- Holds the locking balls of a prosthetic hand's wrist plug. It stands still in the forearm coupling while the hand turns inside it.
- Datum: plug axis, z = 0 at the plug's end.
- Coupling: takes a 35 mm plug, locking groove centred at z = 7.3.
- 20 balls of 2.9 mm, on a 16.6 mm radius when locked; they must not fall out.
- A cam ring, 27 × 30.3 mm and 3 mm thick, pushes them out from inside. It turns by 9°, with a pin at radius 11.3 moving from −30° to −21°. The pin sits in a tab, rounded to 2 mm radius, that reaches in from the ring.
- The cam's return spring, 2.5 mm across and 7.2 mm long, lies along y at x = 10.5, when locked from the tab at y = −3.6 to the cage at y = 3.6.
- Toothed ring, 32.2 mm, up to z = 4. Cover ring from z = 8.8.
- Three 2.02 mm pins at radius 11.3 (72°, 180°, 288°) key all three pieces.
- Hand's shank: 15.95 mm.
- 152 N pull, 500 N push, 1.2 N m turning, and 8.4 N m tilting from 44 N sideways at a fingertip, 190 mm above the balls.
- 600 a year.

Most of this piece is concentric, so it is turned from 7075-T6 bar and the pockets are then milled. The pull gives each ball only 152 / 20 = 7.6 N. Tilting asks more: held by the balls alone, it puts 2 × 8400 / (20 × 16.6) = 51 N on the outermost one. Even on a flat, that would press a hard ball only 51 / (π × 2.9 × 1470) = 0.004 mm into 7075-T6 (150 HB, or 1470 N/mm²), so aluminium takes it. The push comes down through the cover ring, and even on the cage's lower rim alone (34 × 32.4 mm, or 83 mm²) it makes only 500 / 83 = 6 N/mm².

The balls drop in from above into 3 mm slots with round bottoms. At the 35 mm outside the slots' mouths narrow to about 2.5 mm, so a 2.9 mm ball stands out to 36.1 mm but can't leave. The cover ring shuts the slots. Inward they break through into the cam's groove, where the cam touches the balls.

That groove starts at z = 5.7, which leaves a 1.7 mm floor and 0.1 mm of height for the cam to turn. It widens into a pocket for the cam's pin and spring. Below z = 4 a 1.3 mm skirt surrounds the toothed ring.

The bore is 16.2 mm, clear of the shank, so the neighbouring rings do the guiding. The three key holes are reamed 2.00 mm through all three pieces together, because separately made holes would not always line up for pressed pins.

The part in CadQuery (millimetres):

```python
"""Ball cage."""

import math
import cadquery as cq

PIN_D = 2
BODY_D = 16
CAGE_D = 35
CAGE_Z = (4, 5.7, 8.8)
CAGE_BORE = 32.4
WRIST_BALLS, WRIST_BALL_D, WRIST_BALL_R, WRIST_BALL_Z, BALL_POCKET_D = 20, 2.9, 16.6, 7.3, 3
CAM_R = (13.5, WRIST_BALL_R - WRIST_BALL_D / 2)
CAM_T = 3
CAM_TAB_R = 2
CAM_PLAY = 0.05
WRIST_PIN_R = 11.3
KEY_ANGLES = (72, 180, 288)
CAM_PIN_ANGLE = -30
CAM_SPRING, CAM_SPRING_X, CAM_SPRING_L = (0.35, 2.5, 9, 9.2), 10.5, 7.2  # wire, outside, coils, free length: 3 N shut, 5.5 N open


def sin(a):
    return math.sin(math.radians(a))


def cos(a):
    return math.cos(math.radians(a))


def belt(workplane, *circles):
    """An outline drawn anticlockwise round circles (u, v, radius), as a belt is."""
    lines = []
    for (u, v, r), (p, q, s) in zip(circles, circles[1:] + circles[:1]):
        way = math.degrees(math.atan2(q - v, p - u) - math.asin((s - r) / math.hypot(p - u, q - v)))
        lines.append(((u + r * sin(way), v - r * cos(way)), (p + s * sin(way), q - s * cos(way)), way))
    path = workplane.moveTo(*lines[0][0])
    for (u, v, r), before, after in zip(circles[1:] + circles[:1], lines, lines[1:] + lines[:1]):
        way = before[2] + (after[2] - before[2]) % 360 / 2
        path = path.lineTo(*before[1]).threePointArc((u + r * sin(way), v - r * cos(way)), after[0])
    return path.close()


def on_circle(r, *angles):
    return [(r * cos(a), r * sin(a)) for a in angles]


KEYS = on_circle(WRIST_PIN_R, *KEY_ANGLES)
CAGE_PROFILE = [(CAGE_D / 2 - 0.5, 0), (CAGE_D / 2, 0.5), (CAGE_D / 2, CAGE_Z[2])]
CAGE_INSIDE = [(CAGE_BORE / 2, 0), (CAGE_BORE / 2, CAGE_Z[0]), (BODY_D / 2 + 0.1, CAGE_Z[0]), (BODY_D / 2 + 0.1, CAGE_Z[2])]
BALL_SLOT_R = CAM_R[1] - 0.1


def cam_room():
    """The cage's groove for the cam, with room for the tab's travel and for the spring."""
    floor = cq.Workplane("XY", origin=(0, 0, CAGE_Z[1]))
    height = CAM_T + 1
    groove = floor.circle(CAM_R[1] + 2 * CAM_PLAY).circle(CAM_R[0] - 3 * CAM_PLAY).extrude(height)
    tab = belt(
        floor,
        (*on_circle(WRIST_PIN_R, CAM_PIN_ANGLE)[0], CAM_TAB_R + 0.4),
        (*on_circle(CAM_R[0], CAM_PIN_ANGLE - 9)[0], 1.2),
        (CAM_R[0], -1.8, 1.2),
        (CAM_SPRING_X - 0.1, -1.8, 1.2),
    ).extrude(height)
    spring = floor.pushPoints([(CAM_SPRING_X, 0)]).rect(CAM_SPRING[1] + 0.2, CAM_SPRING_L - 1.6).extrude(height)
    # the cutter runs out sideways, and leaves the seat flat
    seat = floor.pushPoints([(CAM_SPRING_X, CAM_SPRING_L / 2 - 0.8)]).slot2D(CAM_SPRING[1] - 0.3 + 1.6, 1.6).extrude(height)
    return groove.union(tab).union(spring).union(seat)


cage = (
    cq.Workplane("XZ")
    .polyline(CAGE_PROFILE + CAGE_INSIDE[::-1])
    .close()
    .revolve(360, (0, 0, 0), (0, 1, 0))
    .cut(cam_room())
)

r = BALL_POCKET_D / 2  # round-bottomed slots, which the cover ring shuts; their mouths are narrower than the balls
end = (
    cq.Workplane("YZ", origin=(WRIST_BALL_R, 0, 0))
    .moveTo(0, WRIST_BALL_Z - r)
    .threePointArc((r * sin(45), WRIST_BALL_Z - r * cos(45)), (r, WRIST_BALL_Z))
    .lineTo(r, CAGE_Z[2])
    .lineTo(0, CAGE_Z[2])
    .close()
    .revolve(360, (0, 0, 0), (0, 1, 0))
)
slot = (
    cq.Workplane("YZ", origin=(BALL_SLOT_R, 0, 0))
    .pushPoints([(0, (WRIST_BALL_Z + CAGE_Z[2] + r) / 2)])
    .slot2D(CAGE_Z[2] + r - WRIST_BALL_Z + 2 * r, 2 * r, 90)
    .extrude(WRIST_BALL_R - BALL_SLOT_R)
    .union(end)
)
for k in range(WRIST_BALLS):
    cage = cage.cut(slot.rotate((0, 0, 0), (0, 0, 1), k * 360 / WRIST_BALLS))

cage = cage.cut(cq.Workplane("XY").pushPoints(KEYS).circle(PIN_D / 2).extrude(CAGE_Z[2]))

result = cage
```
